Halfway up each side of a server cabinet, a beam joins the front and rear posts, parts two side panels and carries a track for the equipment rails. Two per cabinet, 40,000 a year, alike for left and right.

Datum: the beam's lower outer edge, at mid-length.
- The posts' faces stand at ±459. They offer a land 19 deep from the outer side.
- The panel openings end at heights 0 and 104.
- The track lies against the inner side, 17 in, from height 48 to 70. Its 4.8 rivets sit at height 60, at ±67, ±200, ±335 and ±375.
- A power-strip channel is screwed on at the same height, at 394 and 439 from the middle, at either end.
- The upper panel hooks 10 deep behind the top edge; the lower panel's latch bolt rises 5 behind the bottom edge, at mid-length.
- Two rail bolts load the track with 1.1 kN each, as near as 15 to the middle.

The panel openings fix the height at 104, and the track's plane fixes the depth at 17. That suits a lipped channel with its back outward, flush with the cabinet's side. Its ends fit the posts' lands and are welded there.

The upper lip is 56 tall, because it has to reach down past the rivet line at height 60. The lower lip is 14, enough for a latch bolt that bites 5.

With both rail bolts near the middle, the bending moment is 1,100 × (459 − 15) = 488 N·m. The 2 mm back alone has a section modulus of 2 × 104² / 6 = 3,605 mm³, which gives 135 MPa. The flanges help, but the load sits inboard and twists the open section too, so I take S355.

It is punched in line and roll formed. Rivet holes are 5.1, to leave room for the powder coat; the channel's thread-forming screws get 3.7. The hole pattern is symmetrical, so one beam serves both sides.

CAD program (FreeCAD, mm):

```python
"""Middle beam."""

import FreeCAD as App
import Part
from FreeCAD import Vector

FRAME_Y = 487  # middle to the frame's front and rear faces
THICK = 2
PILOT = 3.7
RIVET_HOLE = 5.1
POST_D = 28
BEAM_D, BEAM_WALL, BEAM_LIP = 17, 56, 14
BEAM_Y = FRAME_Y - POST_D
MIDDLE_H = 104
TRACK_H = 34
TRACK_DROP = 27
TRACK_RIVETS = [s * y for s in (-1, 1) for y in (67, 200, 335, 375)]  # closer at the ends
CHANNEL_Y = 416.5
CHANNEL_SCREW = 22.5

height = MIDDLE_H
upper = BEAM_WALL
lower = BEAM_LIP
hole_z = MIDDLE_H - TRACK_H / 2 - TRACK_DROP


def fillet_along_y(shape, radius):
    edges = [e for e in shape.Edges if e.BoundBox.YLength > BEAM_Y]
    return shape.makeFillet(radius, edges)


# Bent sheet: inside radii are THICK, outside radii 2 * THICK
outside = fillet_along_y(
    Part.makeBox(BEAM_D, 2 * BEAM_Y, height, Vector(-BEAM_D, -BEAM_Y, 0)),
    2 * THICK,
)
inside = fillet_along_y(
    Part.makeBox(
        BEAM_D - 2 * THICK, 2 * BEAM_Y, height - 2 * THICK, Vector(-BEAM_D + THICK, -BEAM_Y, THICK)
    ),
    THICK,
)

# Opening between the lower lip and the upper wall
opening = Part.makeBox(
    2 * THICK, 2 * BEAM_Y, height - upper - lower, Vector(-BEAM_D, -BEAM_Y, lower)
)

rivet_holes = [
    Part.makeCylinder(RIVET_HOLE / 2, THICK, Vector(-BEAM_D, y, hole_z), Vector(1, 0, 0))
    for y in TRACK_RIVETS
]
channel_holes = [
    Part.makeCylinder(PILOT / 2, THICK, Vector(-BEAM_D, y + s, hole_z), Vector(1, 0, 0))
    for y in (-CHANNEL_Y, CHANNEL_Y)
    for s in (-CHANNEL_SCREW, CHANNEL_SCREW)
]

result = outside.cut(inside).cut(opening).cut(rivet_holes + channel_holes)
Part.show(result)
```
